This is the underside of a drone's starboard rear wing, 40 a year; in mm, with x aft and y outboard from a datum on the centreline, its leading/trailing edges run through -282/356 at y 165, -62/260 at 550, -29/224 at 900, 59/224 at 2,360 and 228/251 at 2,550, and it is 5 to 5.5 % of the chord deep, less at the tip. It meets the upper skin at the edges, the fuselage's side from about y 166 at the leading edge to 107 at the trailing edge, and ailerons from y 1,160 to 2,330 hinged from x 162 to 180; flush servo covers of 68 × 66 sit round 109/1,500 and 118/1,985, wing bolts are reached at -16/228 and 134/228, and a boom below needs a way for a 24 × 24 contact block at 14/1,064 and Ø14 bolt bushes at 85 and 130/1,064. Along the ailerons ribs and webs support it about every 50 mm; from there in to y 750 the gaps reach about 90 mm, and from 750 to 420 about 200; between the root ribs at 420 and 160, and past the last rib at 2,335, nothing supports it. It bears 3 kPa of air load, and sun warms it by 30 K.

A 2.4 m curved skin with its good face outside suits ASA sheet formed in a hollow tool, then trimmed by router.

The sun sets the wall more than the air does. Held fast and warmed by 30 K, ASA wants about 6 MPa of compression. A 1.5 mm panel, 50 mm wide with hinged edges, buckles at about 7 MPa. The air load bends the same panel by only 2.5 MPa. The margin is small, so it needs a test in the sun.

That holds only along the ailerons. Farther in, with no more than the ribs and webs of the brief, a 90 mm panel buckles at about 2 MPa, and the root bay, 260 mm from rib to rib, at about 0.3 MPa, so the skin would bulge there in the sun. The designer of the wing's webs is therefore asked for more of them, in 2 mm plywood, from y 160 to 1,160, bonded to the skin from rib to rib and clear of its holes, so that no gap is over 50 mm and the panels there bear the same 7 MPa. They reach the upper skin, with cut-outs for the leads. Under the spar and the joiners' sleeves there is no room for that, so there they are low, bonded to the tube above, and laid in before it. The skin's own shape stays as it is, but no wing is closed without these webs. The tip past y 2,335 is free to grow, and the air load bends it by about 13 MPa, well under the 40 MPa or so at which ASA yields.

The root edge keeps 1 mm off the fuselage, since the wing comes off. The trailing part is cut away ahead of the ailerons' round noses, with 3 mm beyond their ends. The servo openings are 69 × 67 mm, 0.5 mm clear of the covers all round. Wing bolts get 16 mm access holes; the front one is centred 2 mm aft of its bolt, which still leaves 3 mm round the M6. At the boom, a 32 × 28 mm window passes the contact block, with 4 mm to spare fore and aft and 2 mm at the sides, and two 16 mm holes let the bushes reach the rib, so that bolt force never squeezes the sheet.

The part in CadQuery (millimetres):

```python
"""Rear lower skin starboard."""

import math
import cadquery as cq


class Panel:
    """A wing or fin: x along the chord, y along the span, z through the thickness."""

    def __init__(self, at, rows, rounds, beads=(0.3, 0.3)):
        self.at = at
        self.rows = rows  # station, leading edge, trailing edge, % of the chord above and below it
        self.rounds = rounds  # share of the chord over which the upper and the lower side are curved
        self.beads = beads  # what their walls gain in the leading edge


class Control:
    """A hinged surface in a panel's trailing edge."""

    def __init__(self, panel, ends, chords, horn, reach):
        self.panel = panel
        self.ends = ends  # stations
        self.chords = chords  # behind the hinge, at those ends
        self.horn = horn  # station
        self.reach = reach  # from the hinge forward to the servo's shaft


class Wing:
    """What lies inside a wing."""

    def __init__(self, panel, joiners, lock, bolts, bush, contact):
        self.panel = panel
        self.joiners = joiners  # (x, z) in the airframe
        self.lock = lock  # y of the wing bolts
        self.bolts = bolts  # x of the boom's bolts
        self.bush = bush  # diameter and wall of the tubes that bear their preload
        self.contact = contact  # x of the boom's seat


SKIN_BOND = 0.16
RIM = 0.09  # half the adhesive line between two skins
SPILL = 8  # skins are formed so far past their rims
LENGTH = 2566
HULL = [  # x, half width, belly, back
    (0, 0, 471, 471), (25, 44, 424, 514), (80, 82, 390, 553), (170, 121, 371, 603), (300, 159, 364, 653),
    (500, 194, 362, 693), (750, 210, 361, 712), (1000, 211, 361, 710), (1300, 198, 361, 690),
    (1600, 176, 361, 660), (1900, 149, 361, 631), (2200, 122, 365, 610), (LENGTH, 90, 378, 588)]
HULL_WAIST = 0.355  # height of the widest line, as a share of the depth
HULL_FULL = (2.1, 3.4)  # fullness above and below it
DRAFT = math.tan(math.radians(2))  # of the belly and the booms' crests
SKIN = 1.5
NOSE_BEAD = 3  # height up to which the wall thickens in the leading edge
TRAIL = 0.6  # half the trailing edge
ROOT_GAP = 1  # to the fuselage
REAR_PANEL = Panel(
    cq.Location(cq.Vector(2000, 0, 465), cq.Vector(1, 0, 0), 1.5) * cq.Location(cq.Vector(0, 0, 0), cq.Vector(0, 1, 0), 3), (
        (80, -385, 380, 11, 4.6), (165, -282, 356, 12, 5), (240, -200, 336, 12.5, 5.2), (320, -138, 314, 12, 5.4), (420, -96, 289, 11.2, 5.5),
        (550, -62, 260, 10.2, 5.5), (720, -39, 234, 9.6, 5.5), (900, -29, 224, 9.5, 5.5), (1100, -17, 224, 9.5, 5.5), (1600, 13, 224, 9.5, 5.5),
        (2100, 43, 224, 9.5, 5.5), (2360, 59, 224, 9.5, 5.5), (2440, 76, 231, 9.5, 5.5), (2500, 112, 240, 8.5, 5), (2535, 168, 247, 6, 4), (2550, 228, 251, 1, 1)), (0.8, 0.28), (0.4, 0.3))
BOOM_Y = 1064
REAR = Wing(REAR_PANEL, ((2000, 487), (2148, 477)), 228, (2085, 2130), (14, 2.5), 2014)
COTTER = 14
KEY_HOLE = 16  # in the skins, over and under each wing bolt
CABLE_WINDOW = (32, 28)  # in the skin under a saddle
INNER_AILERON = Control(REAR_PANEL, (1160, 1752), (62, 53), 1515, 50)
OUTER_AILERON = Control(REAR_PANEL, (1756, 2330), (53, 44), 2000, 49)
END_GAP = 3
TRAY = (68, 66, -8, -15)  # length, width, middle from the servo's shaft
TRAY_WALL = SKIN + SKIN_BOND
CUT = -120  # depth of the router's cuts, down from the chord plane


def through(rows, at):
    """The values at a station, on a smooth curve through the rows that never overshoots them."""
    k = max(0, min(len(rows) - 2, sum(row[0] <= at for row in rows) - 1))
    step = rows[k + 1][0] - rows[k][0]
    t, values = (at - rows[k][0]) / step, []
    for i in range(1, len(rows[0])):
        spans = [(rows[j + 1][0] - rows[j][0], rows[j + 1][i] - rows[j][i]) for j in (max(k - 1, 0), k, min(k + 1, len(rows) - 2))]
        p, q = (3 * (g + h) / ((2 * h + g) * g / a + (h + 2 * g) * h / b) if a * b > 0 else 0 for (g, a), (h, b) in zip(spans, spans[1:]))
        values.append((1 + 2 * t) * (1 - t) ** 2 * rows[k][i] + t * t * (3 - 2 * t) * rows[k + 1][i] + step * t * (1 - t) * ((1 - t) * p - t * q))
    return values


def spaced(a, b, count):
    return [a + (b - a) * k / count for k in range(count + 1)]


def crossing(function, a, b, halvings=26):
    """Where the function passes through zero between a and b."""
    sign = function(b) > 0
    for _ in range(halvings):
        a, b = (a, (a + b) / 2) if (function((a + b) / 2) > 0) == sign else ((a + b) / 2, b)
    return (a + b) / 2


def on(location, *point):
    return (location * cq.Location(cq.Vector(*point))).toTuple()[0]


def capped(points, *corners):
    """A section: a curve through the points, closed by straight lines over the corners."""
    points = [cq.Vector(*p) for p in points]
    ends = [points[-1], *(cq.Vector(*p) for p in corners), points[0]]
    curve = cq.Edge.makeSpline(points, parameters=list(range(len(points))), scale=False)
    return cq.Wire.assembleEdges([curve, *(cq.Edge.makeLine(a, b) for a, b in zip(ends, ends[1:]))])


def moved(point, station, u, depth):
    """A section's point, moved to its left by depth as measured square to the surface."""
    at, drop, n, m = station, 0, 0, 0
    for _ in range(3 if depth else 0):
        (a, b), (c, d), (e, f), (g, h) = point(at, u - 1e-4), point(at, u + 1e-4), point(at - 0.1, u), point(at + 0.1, u)
        n, m = ((b - d) / math.hypot(c - a, d - b), (c - a) / math.hypot(c - a, d - b))
        slope = ((g - e) * n + (h - f) * m) / 0.2
        drop = depth / math.hypot(1, slope)
        at = station + slope * drop
    a, b = point(at, u)
    return a + n * drop, b + m * drop


def hull_section(x):
    half, low, high = through([(math.sqrt(row[0]), *row[1:]) for row in HULL], math.sqrt(x))
    return half, low, low + HULL_WAIST * (high - low), high


def hull_gap(point):
    """About how far a point of the airframe lies outside the fuselage."""
    def level(x, y, z):
        half, low, waist, high = hull_section(x)
        power = HULL_FULL[z < waist]
        return (abs(y / half) ** power + abs((z - waist) / (high - waist if z > waist else waist - low - DRAFT * abs(y))) ** power) ** (1 / power) - 1
    x, y, z = point
    here = level(x, y, z)
    return here / math.hypot(level(x + 0.1, y, z) - here, level(x, y + 0.1, z) - here, level(x, y, z + 0.1) - here) / 10


def chord(panel, station):
    return through(panel.rows, station)


def camber(share, rounded):
    """The aerofoil's side: an elliptic nose that runs out into a straight line to the trailing edge."""
    return (1 - share) * math.sqrt(1 - max(0, 1 - share / rounded) ** 2)


CRESTS = {rounded: max(camber(share, rounded) for share in spaced(0, 1, 200)) for rounded in REAR_PANEL.rounds}


def foil(panel, face, station, t):
    """A point (x, height) on the upper (face 1) or lower (face -1) side; t runs from 0 at the nose to 1."""
    lead, trail, *percent = chord(panel, station)
    rounded = panel.rounds[face < 0]
    height = (trail - lead) * percent[face < 0] / 100 * camber(t * t, rounded) / CRESTS[rounded] + TRAIL * t * t
    return lead + (trail - lead) * t * t, math.copysign(1, t) * height


def foil_z(panel, face, x, station, depth=0.0):
    """z of that side of a panel, or of the surface that lies depth under it."""
    def height(a, b):
        lead, trail = chord(panel, b)[:2]
        return foil(panel, face, b, math.sqrt(max((a - lead) / (trail - lead), 0)))[1]
    a, b, drop = x, station, 0
    for _ in range(5 if depth else 0):
        p, q = (height(a + 0.1, b) - height(a - 0.1, b)) / 0.2, (height(a, b + 0.1) - height(a, b - 0.1)) / 0.2
        drop = depth / math.hypot(1, p, q)
        a, b = x - p * drop, station - q * drop
    return face * (height(a, b) - drop)


def panel_body(panel, face, depth=0.0):
    """What lies under one side of a panel, depth inside it; it spills over the chord plane."""
    bead = lambda station, t: panel.beads[face < 0] * max(0, 1 - foil(panel, face, station, t)[1] / NOSE_BEAD) * (depth > 0 and t < 0.5)
    point = lambda station, t: moved(lambda s, u: foil(panel, face, s, u), station, t, -depth - bead(station, t))
    marks = [(k, row[0]) for k, row in enumerate(panel.rows)]
    first, last = marks[0][1] + depth, marks[-1][1] - depth
    if depth and point(last, 0.5)[1] < 0.6:
        last = crossing(lambda station: point(station, 0.5)[1] - 0.6, marks[-4][1], last)
    places = [through(marks, at)[0] for (k, a), (_, b) in zip(marks, marks[1:]) for at in spaced(k, k + 1, max(3, round((b - a) / 45)))[1:]]
    places = [first, *(s for s in places if first + 3 < s < last - 1.5), last]
    sections = []
    for station in places:
        ends = [crossing(lambda t: point(station, t)[1], end, 0.5) for end in (0, 1)] if depth else (0, 1)
        points = [(x, station, face * height) for x, height in (point(station, t) for t in spaced(*ends, 22))]
        spill, flare = -face * (SPILL + depth), SPILL / 2 * (not depth)
        sections.append(capped(points, (points[-1][0] + flare, station, spill), (points[0][0] - flare, station, spill)))
    return cq.Workplane(obj=cq.Solid.makeLoft(sections))


def pierce(panel, face, x, y):
    """Where the upright through (x, y) of the airframe meets that side of a wing, in the wing's coordinates."""
    local = lambda z: on(panel.at.inverse, x, y, z)
    return local(crossing(lambda z: local(z)[2] - foil_z(panel, face, *local(z)[:2]), 350, 600))


def hinge_x(control, station):
    a, b = (chord(control.panel, end)[1] - length for end, length in zip(control.ends, control.chords))
    return a + (b - a) * (station - control.ends[0]) / (control.ends[1] - control.ends[0])


def layout(control):
    """A control surface's bed, the flat underside with y along the hinge from the horn and x aft, and the radii of its nose at the ends."""
    panel = control.panel
    spot = lambda face, x, station: cq.Vector(x, station, foil_z(panel, face, x, station))
    origin, outer = (spot(-1, hinge_x(control, s), s) for s in (control.horn, control.ends[1]))
    normal = (origin - spot(-1, origin.x - control.reach, control.horn)).cross(outer - origin)
    bed = cq.Plane(origin, (outer - origin).cross(normal), normal)
    local = lambda face, x, station: bed.toLocalCoords(spot(face, x, station))
    crown, tail = local(1, origin.x, control.horn), local(1, chord(panel, control.horn)[1], control.horn)
    wedge = math.atan((crown.z - tail.z) / (tail.x - crown.x))
    crowns = [local(1, hinge_x(control, s), s) for s in control.ends]
    return bed, [(p.z + p.x * math.tan(wedge)) / (1 + 1 / math.cos(wedge)) for p in crowns]


def spot_face(wing):
    """Diameter of the seat for a saddle's bush on the boom rib."""
    return wing.bush[0] + 2


def root_line(panel, face):
    """The (x, y) line along which a skin is trimmed to the fuselage."""
    def gap(station, t):
        x, outer = foil(panel, face, station, t)
        inner = max(0, face * foil_z(panel, face, x, station, SKIN)) if t > 0.05 else 0
        return min(hull_gap(on(panel.at, x, station, face * height)) for height in (outer, inner))
    marks = [(crossing(lambda station: gap(station, t) - ROOT_GAP, panel.rows[0][0], panel.rows[4][0]), t) for t in spaced(0.03, 1, 14)]
    return [(foil(panel, face, station, t)[0], station) for station, t in marks]


def window(x, y, length, width, corner, angle=0.0):
    """A cutter for an opening with round corners."""
    return (
        cq.Workplane("XY")
        .rect(length, width)
        .extrude(CUT)
        .edges("|Z")
        .fillet(corner)
        .rotate((0, 0, 0), (0, 0, 1), angle)
        .translate((x, y, 0))
    )


def skin_cuts(wing, controls):
    """What the router takes out of a lower skin: the root, the bay of the control surfaces, and the windows."""
    panel = wing.panel
    line = root_line(panel, -1)
    (x0, y0), (x1, y1), back = line[0], line[-1], panel.rows[0][0] - 30
    root = (
        cq.Workplane("XY")
        .spline(line)
        .lineTo(x1 + 200, y1)
        .lineTo(x1 + 200, back)
        .lineTo(x0 - 200, back)
        .lineTo(x0 - 200, y0)
        .close()
        .extrude(CUT)
    )

    corners = []
    for control, k, station in ((controls[0], 0, controls[0].ends[0] - END_GAP), (controls[-1], 1, controls[-1].ends[1] + END_GAP)):
        bed, radii = layout(control)
        corners.append((hinge_x(control, station) - (0.65 * radii[k] + 0.7) / bed.xDir.x, station))
    (xa, ya), (xb, yb) = corners
    bay = (
        cq.Workplane("XY")
        .polyline([(xa, ya), (xa + 160, ya), (xb + 160, yb), (xb, yb)])
        .close()
        .extrude(CUT)
        .edges("|Z")
        .fillet(2.2)
    )
    cuts = [root, bay]

    for control in controls:
        bed, _ = layout(control)
        middle = bed.toWorldCoords((TRAY[2] - control.reach, TRAY[3], TRAY_WALL / 2))
        angle = math.degrees(math.atan2(bed.xDir.y, bed.xDir.x))
        cuts.append(window(middle.x, middle.y, TRAY[0] + 1, TRAY[1] + 1, 5.5, angle))

    key_holes = [pierce(panel, -1, x - COTTER, wing.lock)[:2] for x, _ in wing.joiners]
    cuts.append(cq.Workplane("XY").pushPoints(key_holes).circle(KEY_HOLE / 2).extrude(CUT))
    cuts.append(window(*pierce(panel, -1, wing.contact, BOOM_Y)[:2], *CABLE_WINDOW, 4))
    seats = [pierce(panel, -1, x, BOOM_Y)[:2] for x in wing.bolts]
    cuts.append(cq.Workplane("XY").pushPoints(seats).circle(spot_face(wing) / 2).extrude(CUT))
    return cuts


def skin_blank(panel):
    """One lower skin as it leaves its tool."""
    above = cq.Workplane("XY", origin=(0, 1300, -RIM)).rect(1000, 3000).extrude(2 * SPILL)
    return panel_body(panel, -1).cut(above).cut(panel_body(panel, -1, SKIN))


def skin(wing, controls):
    piece = skin_blank(wing.panel)
    for cut in skin_cuts(wing, controls):
        piece = piece.cut(cut)
    return piece


result = skin(REAR, (INNER_AILERON, OUTER_AILERON))
```
